Soft mounts are needed for a UAV's fuel tank, which is 180 wide, 303 long and 87 high with 16 mm edge radii. It is polyethylene: its size varies from the mould, and it swells with fuel.

The tank must be held lightly on all these faces:
- two mounts below, on the hull, gap 7.3 mm
- two above, under a floor, gap 8 mm
- one at each end, against a flat frame, gap 7.3 mm

One shape should do for all six places; that makes 600 a year. The full tank weighs 3.5 kg and sees 10 g backwards on the catapult, when a single end mount takes 340 N. In a landing the lower two share the same force. The upper two and the rear one are fixed before the tank slides in.

All six gaps lie between 7.3 and 8 mm, so one 10 mm pad fits everywhere and is squeezed by 20 to 27%. That holds the tank without rattle and leaves foam to give way when the tank swells.

The end faces limit the outline. Inside the 16 mm edge radii they are flat over 148 × 55 mm, so a pad of 120 × 20 mm lies wholly on flat plastic, there and on the larger faces.

The catapult decides the area: 340 N on 2,400 mm² is 0.14 MPa. In a landing the two lower pads see half of that. The foam must be closed-cell polyethylene of about 45 kg/m³, which carries 0.14 MPa at roughly half its thickness. A soft open-cell foam would go flat, and soak up spilt fuel.

I cut it by laser from self-adhesive sheet of this foam, so it stays put while the tank slides past. Corners have a 3 mm radius, so they don't lift.

The model, in FreeCAD:

```python
"""Tank pad."""

import FreeCAD as App
import Part
from FreeCAD import Vector

TANK_PAD = (120, 20, 10)


def span_rectangle(x0, x1, y0, y1, thickness, radius=3):
    """A plate with round corners, about its middle plane."""
    plate = Part.makeBox(x1 - x0, y1 - y0, thickness, Vector(x0, y0, -thickness / 2))
    corners = [e for e in plate.Edges if e.BoundBox.ZLength > thickness / 2]
    return plate.makeFillet(radius, corners)


width, length, thickness = TANK_PAD

result = span_rectangle(-width / 2, width / 2, -length / 2, length / 2, thickness)
Part.show(result)
```
